- The upright that carries a robot's lamp tower. Heights count from its lower end; the head plate sits at 1,033 mm.
- Reflectors lie on its front and rear faces, 32 mm from the axis. Each has M3 screws on the centre line at 46, 316, 586 and 976 mm, and one lamp clip at 850 mm.
- Brackets and ballasts lie on its side faces, also 32 mm from the axis. Brackets: M5 at 55, 71, 964 and 980 mm. Ballasts: M4 at 151, 341, 451 and 641 mm.
- Both ends are held by four M6 screws on a 48 mm square. A 51.7 mm pilot enters the lower end by 6 mm.
- Five cables climb inside with their plugs. They leave at the sides, at 396 and 1,008 mm, through bushings for a 20 mm hole.
- A hand may push with 150 N at 850 mm.
- 150 a year, indoors.

It must be hollow for the cables, yet hold threads on four faces and at both ends. An extrusion puts metal just where the threads are. I choose 6063-T6, which suits thin hollow sections, sawn to 1,033 mm and drilled in a jig.

- Outside: 64 mm square, as the faces demand.
- Walls: 2 mm, thickened to 6 mm over a 14 mm land in the middle of each side. An M5 thread gets about seven turns there.
- Between opposite lands remain 52 mm, which take the pilot with 0.3 mm of play. As extruded, this gap can come out some 0.4 mm too narrow, so the lower end is bored to 52 mm, 8 mm deep, after sawing.
- Corners: solid bosses with a 5 mm core hole, tapped M6 for 18 mm at each end. No end plates need welding.
- Cable exits: a 20 mm hole in both side faces at each of the two heights.
- Strength: 150 x 0.85 = 128 N m at the foot. The 2 mm walls alone have a modulus of about 9,940 mm³, so the stress is at most 13 MPa.

The model, in CadQuery:

```python
"""Spine. Heights here count from the floor: the lower end, the brief's zero, lies at z = 424."""

import cadquery as cq

BAND_Z = 1274
BALLAST_HOLES = 190
BALLAST_Z = (670, 970)
SPINE_W, SPINE_WALL, SPINE_LAND, SPINE_LAND_W, SPINE_PORTS, SPINE_BOSS = 64, 2, 6, 14, 48, 13
SPINE_LOW, SPINE_HIGH, FEED_Z, HEAD_OUTLET_Z = 424, 1457, 820, 1432
REFLECTOR_SCREW_Z = (470, 740, 1010, 1400)
RAIL_LOW = 515
RAIL_HIGH = 1368
WING_SCREW_DROP = (20, 36)
TAP_DRILL = {3: 2.5, 4: 3.3, 5: 4.2, 6: 5, 8: 6.8}
GROMMET_HOLE = 20
SIDES = (1, -1)  # left, right

WING_HOLES = [RAIL_LOW - drop for drop in WING_SCREW_DROP] + [RAIL_HIGH + drop for drop in WING_SCREW_DROP]
BALLAST_EARS = [z + s * BALLAST_HOLES / 2 for z in BALLAST_Z for s in SIDES]


def mirrored(corners):
    """The corners of a section's right half, with those of its left half before them."""
    return [(-x, y) for x, y in corners[::-1]] + list(corners)


def drill(plane, heights, diameter):
    """Holes on the centre line, through both opposite walls."""
    return (
        cq.Workplane(plane)
        .pushPoints([(0, z) for z in heights])
        .circle(diameter / 2)
        .extrude(SPINE_W, both=True)
    )


def ports(z, diameter, length):
    return (
        cq.Workplane("XY", origin=(0, 0, z))
        .rarray(SPINE_PORTS, SPINE_PORTS, 2, 2)
        .circle(diameter / 2)
        .extrude(length)
    )


def spine_cavity():
    half, wall, land = SPINE_W / 2, SPINE_W / 2 - SPINE_WALL, SPINE_W / 2 - SPINE_LAND
    boss = half - SPINE_BOSS
    side = mirrored([(SPINE_LAND_W / 2, land), (SPINE_LAND_W / 2, wall), (boss, wall)]) + [(boss, boss)]
    corners = (
        side
        + [(y, -x) for x, y in side]
        + [(-x, -y) for x, y in side]
        + [(-y, x) for x, y in side]
    )
    return (
        cq.Workplane("XY", origin=(0, 0, SPINE_LOW))
        .polyline(corners)
        .close()
        .extrude(SPINE_HIGH - SPINE_LOW)
        .edges("|Z")
        .fillet(1.5)
    )


SPINE_END_THREAD = 18

spine = (
    cq.Workplane("XY", origin=(0, 0, SPINE_LOW))
    .rect(SPINE_W, SPINE_W)
    .extrude(SPINE_HIGH - SPINE_LOW)
    .edges("|Z")
    .fillet(2)
    .cut(spine_cavity())
    .cut(ports(SPINE_LOW, TAP_DRILL[6], SPINE_HIGH - SPINE_LOW))
    .cut(ports(SPINE_LOW, 6, SPINE_END_THREAD))
    .cut(ports(SPINE_HIGH - SPINE_END_THREAD, 6, SPINE_END_THREAD))
    .cut(drill("XZ", (*REFLECTOR_SCREW_Z, BAND_Z), 3))
    .cut(drill("YZ", BALLAST_EARS, 4))
    .cut(drill("YZ", WING_HOLES, 5))
    .cut(drill("YZ", (FEED_Z, HEAD_OUTLET_Z), GROMMET_HOLE))
)

result = spine
```
